On a withdrawable breaker, a sprung pin steps behind the tail of each anchor tongue as soon as the truck leaves its test position. The part wanted here guides that pin and stops it.

Sizes in mm; y from the crossbeam's front face to the rear, z from its mid-height, x from its middle.
- The beam is a steel channel open to the rear: flanges' inner faces at z ±16, edges at y 30.
- The pin's stem, 5.94 thick, runs along y at x 119 and z 7. Nothing else guides it.
- The pin slides 8. Its collar, 17 across, must stop with its rear face at y 21.5.
- The tongue's tail passes in front, up to y 21.
- Keep clear of a plate at x 132.5 and of a catch below z -6.5.
- The spring pushes with 6 N at most; a pull on the handle loads the collar sideways.
- The other end of the beam has the same arrangement turned by 180 degrees about y. 3000 a year.

Since this block alone guides the pin, the length of its bore matters most. Between the collar's stop at y 21.5 and the channel's edge at 30 there is room for 8.5, and the block uses 8. Its front face is the stop itself, 0.5 behind the passing tail. There the locked collar lies right against the bore's mouth, so a pull on the handle has little leverage on the pin.

It is laser-cut from 8 thick S235 and welded into the beam. The forces are small, and mild steel welds easily. Only the 6 hole needs reaming, which leaves the stem 0.06 of play. That is done before welding, because the pin and its spring must be in the beam first: the collar can't pass the bore. The weld runs only along the block's two sides, where they stand on the flange. The collar's rim passes 0.5 from the flange, and a bead along the front face would hold it off its stop. The pin must still slide freely when the weld is cold.

The outline is 16 x 18 with the hole in its middle. The hole lies 9 from the edge that stands on the flange, just the distance from z 7 to 16. The opposite edge ends at z -2, 4.5 short of the catch. As the block is symmetrical, it can be turned over or end for end, and it fits both ends of the beam.

The model, in build123d:

```python
"""Lock block.

The origin lies on the pin's axis. z points to the beam's front: 0 is the rear face, at the brief's y 29.5, and 8 is the collar's stop. The edge at y = -9 stands on the flange.
"""

from build123d import *

BEAM_H = 38
BEAM_T = 3
LOCK_OFF = 7
LOCK_D = 6
LOCK_BLOCK_T = 8
UP = (0, 0, 1)


def outline(*corners):
    """A polygon; a third number is that corner's radius."""
    corners = [(c.X, c.Y) if isinstance(c, Vector) else c for c in corners]
    with BuildSketch() as sketch:
        Polygon(*[c[:2] for c in corners], align=None)
        for u, v, radius in (c for c in corners if any(c[2:])):
            fillet(sketch.vertices().sort_by_distance((u, v, 0))[0], radius)
    return sketch.sketch


def panel(u0, u1, v0, v1, radius=0):
    return outline(*[(u, v, radius) if radius else (u, v) for u, v in ((u0, v0), (u1, v0), (u1, v1), (u0, v1))])


def along_z(sketch, start, end, mode=Mode.ADD):
    """Extrudes a sketch in (x, y)."""
    extrude(Plane.XY.offset(start) * sketch, end - start, dir=UP, mode=mode)


with BuildPart() as block:
    along_z(panel(-8, 8, LOCK_OFF + BEAM_T - BEAM_H / 2, 9), 0, LOCK_BLOCK_T)
    Hole(LOCK_D / 2)

result = block.part
```
